- Job: clamp the marker in a children's drawing robot and cover its upper end. A parent turns it by hand at each pen change.
- Heights in mm from the marker's tip, on the pen's axis.
- Marker: 10 across, top at 95 when seated. If clamped off its seat, it must not stand more than 1.5 too high.
- Collet round the marker: top face at 50.2, up to 13.9 across. The cap presses it down into a cone.
- Holder: inside thread of just under one turn, starting at 51.9, pitch 2, 14.5 at the root and 13.1 at the crest. Its top is at 59.05, with a recess 16.9 across down to 58.05.
- The cap rides on a light arm, and the robot may fall 0.75 m.
- 100,000 a year; nothing is cut after moulding.

The holder has less than one turn of thread. The cap carries two full turns, which start a quarter turn past the start of the holder's thread. As drawn they bear under 240° of its 330°; when the cap must go deeper to clamp, the hold grows, and from 0.5 mm deeper the holder's whole thread is engaged. The thread is 12.9 mm at the root and 14.3 mm at the crest. It is on the outside, so two slides that part through the axis form it in the ABS.

The cap's nose ends at 50.2 mm, on the collet. Its shoulder, 16.6 mm across, enters the recess but stops 0.65 mm above the recess's floor, so the hand's effort goes into the collet and not into the shoulder.

The roof inside is at 96.2 mm, 1.2 mm above a seated marker. A marker that is badly pushed in can't be clamped higher than that.

The bore widens from 10.2 mm at the roof to 11 mm at the mouth, so that the long core draws out. Outside, the cap tapers to 12.8 mm at the top, which keeps the wall there to 1.3 mm and the weight low.

The model, in CadQuery:

```python
"""Pen cap. Its nose drives the collet into the cone, and with it the marker onto its seat."""

import math
import cadquery as cq

THREAD_P, THREAD_TIP, THREAD_FLANK = 2, 0.5, 30  # coarse moulded threads: pitch, width of the crest, flank angle
CAP_THREAD = (12.9, 14.3)
RING_THREAD = (14.5, 13.1)
RING_THREAD_Z = 51.9
CAP_TURN = 720
CAP_Z, CAP_TOP, CAP_D = 58.7, 98, (16.6, 12.8)
COLLET_Z = (45.9, 50.2)
MARKER_D = 10
MARKER_L = 95
MARKER_SET = 1.2


def lean(high, draft):
    return abs(high) * math.tan(math.radians(draft))


def helical(section, start, angle, turn):
    """A section (radius, height) swept along a right-hand helix about z, from this height and angle through so many degrees."""
    path = cq.Wire.makeHelix(THREAD_P, THREAD_P * turn / 360, section[0][0])
    ridge = cq.Workplane("XZ").polyline(section).close().sweep(path, isFrenet=True)
    return ridge.rotate((0, 0, 0), (0, 0, 1), angle).translate((0, 0, start))


def thread(diameters, start, angle, turn):
    """The ridge of a moulded thread, with its foot in the wall."""
    root, crest = (d / 2 for d in diameters)
    foot = root + math.copysign(0.2, root - crest)
    half = THREAD_TIP / 2 + lean(crest - foot, THREAD_FLANK)
    return helical([(foot, -half), (crest, -THREAD_TIP / 2), (crest, THREAD_TIP / 2), (foot, half)], start, angle, turn)


def thread_lag(male, female):
    """How far the two ridges' middles lie apart when their flanks bear."""
    return THREAD_TIP + lean((male[1] - female[1]) / 2, THREAD_FLANK)


root, mouth, roof = CAP_THREAD[0] / 2, COLLET_Z[1], MARKER_L + MARKER_SET
spigot = [(root - 0.1, mouth), (root, mouth + 0.2), (root, CAP_Z)]
outside = [(CAP_D[0] / 2, CAP_Z), (CAP_D[1] / 2, CAP_TOP - 0.7), (CAP_D[1] / 2 - 0.7, CAP_TOP), (0, CAP_TOP)]
inside = [(0, roof), (MARKER_D / 2 + 0.08, roof), (MARKER_D / 2 + 0.08 + lean(roof - mouth, 0.55), mouth)]
cap = (
    cq.Workplane("XZ")
    .polyline(spigot + outside + inside)
    .close()
    .revolve(360, (0, 0), (0, 1))
    .edges(cq.selectors.BoxSelector((-1, -1, CAP_TOP - 1), (1, 1, CAP_TOP + 1)))
    .fillet(0.5)
    .union(thread(CAP_THREAD, RING_THREAD_Z - thread_lag(CAP_THREAD, RING_THREAD) + THREAD_P / 4, 90, CAP_TURN))
)

result = cap
```
